The electronics box of a pool cleaner is closed by a lid with ten screws. Please design the seal between them.

The groove is in the box's flange, 3.2 mm wide and 2 mm deep. Its centreline is a rectangle of 93.8 x 113.8 mm with 13.4 mm corner radii. The lid's face above is flat, and the screws, all outside the groove, pull it down until it meets the flange.

The joint must hold 20 kPa of water from outside, and 30 kPa of air in the leak test. It stays shut for years in chlorinated water, but must survive being opened for a battery change. 60,000 a year.

Because the lid meets the flange, the groove's depth alone sets the squeeze, however hard the screws are driven. A round cord of 2.5 mm in a 2 mm groove is squeezed by 0.5 mm, or 20%: enough to follow small waves in moulded faces without lifting the lid between screws.

The cord's section is 4.9 mm² and the groove's 6.4 mm², so it fills 77%. The spare room matters, since rubber changes shape but hardly volume.

I make it as a closed ring in the groove's own shape, pressed in a mould parted at the cord's middle. Cord cut from a reel would be cheaper to tool, but its glued joint is the likeliest place to leak, and it would have to be coaxed round four corners. Silicone keeps its spring over years of squeeze and can be used again after the box is opened.

The part in build123d (millimetres):

```python
"""Lid seal."""

import math
from build123d import *

CORE_HALF = (46.5, 56.5)
CORE_R = 13
CORD_D = 2.5
CORD_OUT = 0.4


def tan(degrees):
    return math.tan(math.radians(degrees))


def corners(x, y):
    return [(x, y), (-x, y), (-x, -y), (x, -y)]


def outline(points, grow=0, radius=0):
    """A face in XY through corners (x, y) or (x, y, radius), moved outward by grow."""
    ring = [Vector(p[0], p[1]) for p in points]
    turn = math.copysign(1, sum(a.cross(b).Z for a, b in zip(ring, ring[1:] + ring[:1])))
    ends, edges = [], []
    for k, corner in enumerate(ring):
        a, b = (corner - ring[k - 1]).normalized(), (ring[(k + 1) % len(ring)] - corner).normalized()
        corner = corner + Vector(a.Y + b.Y, -a.X - b.X) * (turn * grow / (1 + a.dot(b)))
        r = points[k][2] if len(points[k]) > 2 else radius
        r = r and max(r + grow * math.copysign(1, a.cross(b).Z * turn), 0.8)
        back = r * tan(a.get_angle(b) / 2)
        ends.append((corner - a * back, a, corner + b * back))
    for k, (start, way, end) in enumerate(ends):
        edges.append(Edge.make_line(ends[k - 1][2], start))
        if (end - start).length > 1e-6:
            edges.append(Edge.make_tangent_arc(start, way, end))
    face = Face(Wire(edges))
    return face if turn > 0 else -face


def oblong(half, radius, at=(0, 0)):
    return [(at[0] + x, at[1] + y, radius) for x, y in corners(*half)]


def core_plan():
    return oblong(CORE_HALF, CORE_R)


path = outline(core_plan(), CORD_OUT).outer_wire()
with BuildPart() as seal:
    with BuildSketch(Plane(path @ 0, z_dir=path % 0)):
        Circle(CORD_D / 2)
    sweep(path=path)

result = seal.part
```
